A closed circuit breaker must not fire its closing spring again. A hook that falls by its own weight bars the release shaft, and the mechanism lifts it when the breaker opens.

Datum: the hook's pivot, a 12 mm pin.
- The release shaft's arm ends 13 mm above the pivot and spans 69.5 to 78.5 mm ahead of it. It tries to move forward with about 95 N.
- Lifter: a round head of 8 mm radius, 42.6 mm ahead of the pivot. Its centre is 17.4 mm below the pivot with the breaker closed and 17.4 mm above when open.
- Along the pin there is 3.4 mm of room.
- Indoors, without lubrication.
- 1500 a year.

The gap of 3.4 mm allows a flat 3 mm plate, so the hook is laser-cut DC01 with a reamed eye, zinc-plated.

With the breaker closed it rests on the arm's end, and a finger hangs 5 mm down, 0.5 mm in front of the arm. The arm pushes above the pivot's height, so its force draws the hook down instead of throwing it off.

Between finger and eye the plate arches over the lifter. The arch's underside is 20.4 mm above the pivot, while the lifter's head rises to 25.4 mm. That lifts the hook 5 mm there and about 9 mm at the finger, 79 mm out, so the finger clears the arm by about 4 mm.

The arch is 11 mm deep. 95 N acting up to 18 mm below its middle gives 1.7 N m, and the stress stays under 50 MPa. The eye is 22 mm across.

The model, in CadQuery:

```python
"""Closing hook. Its weight drops it over the release shaft's arm, against a second closing stroke; the lifter raises it as the breaker opens.

Drawn in the breaker's side elevation: x runs to the rear and y up. The pivot lies at ROCKER, (142, 325); CLOSE_SHAFT is the release shaft, and ROCKER_PIN the lifter with the breaker closed.
"""

import math
import cadquery as cq


def polar(radius, angle):
    return cq.Vector(radius * math.cos(math.radians(angle)), radius * math.sin(math.radians(angle)))


def bearing_of(way):
    return math.degrees(math.atan2(way.y, way.x))


def knee(start, first, end, second, side):
    """Where two links meet that hang from start and end; side 1 is left of the line between them."""
    span = (end - start).Length
    return start + polar(first, bearing_of(end - start) + side * math.degrees(math.acos((first**2 + span**2 - second**2) / (2 * first * span))))


POLE_Y = 303
CONTACT_GAP = 11
WIPE = 3.5
MAIN, LEVER_PIVOT = cq.Vector(142, 165), cq.Vector(237, 83)
PIN_D = 12
CRANK_R, TOGGLE_L, LEVER_FRONT = 36, 58, 100
LEVER_REAR = POLE_Y - LEVER_PIVOT.x
LEVER_TILT = math.degrees(math.atan((CONTACT_GAP + WIPE) / 2 / LEVER_REAR))
LEVER_PIN = LEVER_PIVOT + polar(LEVER_FRONT, 180 + LEVER_TILT)
CRANK_PIN = knee(MAIN, CRANK_R, LEVER_PIN, TOGGLE_L, -1)
CRANK_ANGLE = bearing_of(CRANK_PIN - MAIN)
SWING = CRANK_ANGLE - bearing_of(knee(MAIN, CRANK_R, LEVER_PIVOT + polar(LEVER_FRONT, 180 - LEVER_TILT), TOGGLE_L, -1) - MAIN)
ROCKER = cq.Vector(MAIN.x, 325)
ROCKER_R = 46
ARM_ANGLE = 180 + SWING / 2
ROCKER_PIN = ROCKER + polar(ROCKER_R, ARM_ANGLE)
CLOSE_SHAFT = cq.Vector(60, 300)
SLIDE_STUD = cq.Vector(58, 180)
BLOCKING_R = 38
HOOK_T, HOOK_BITE, HOOK_LIFT = 3, 5, 5


def plate(thickness, *corners):
    """A polygonal plate; a third number is that corner's radius."""
    body = cq.Workplane("XY").polyline([c[:2] for c in corners]).close().extrude(thickness)
    for u, v, radius in (c for c in corners if c[2:]):
        body = body.edges(cq.selectors.NearestToPointSelector((u, v, thickness / 2))).fillet(radius)
    return body


face, throat, arch = 2 * CLOSE_SHAFT.x - SLIDE_STUD.x + 1, CLOSE_SHAFT.y + BLOCKING_R - 0.15, 2 * ROCKER.y - ROCKER_PIN.y + 8 - HOOK_LIFT
hook = plate(
    HOOK_T,
    (face - 13, throat - HOOK_BITE, 2),
    (face, throat - HOOK_BITE),
    (face, throat),
    (face + 12, throat, 5),
    (face + 22, arch, 5),
    (ROCKER.x - 32, arch, 8),
    (ROCKER.x - 5, ROCKER.y - 5),
    (ROCKER.x + 5, ROCKER.y + 5),
    (ROCKER.x - 26, arch + 11, 15),
    (face + 18, arch + 11, 15),
    (face - 13, throat + 6, 6),
)
hook = hook.union(cq.Workplane("XY").center(ROCKER.x, ROCKER.y).circle(22 / 2).extrude(HOOK_T))
hook = hook.cut(cq.Workplane("XY").center(ROCKER.x, ROCKER.y).circle(PIN_D / 2).extrude(HOOK_T))

result = hook
```
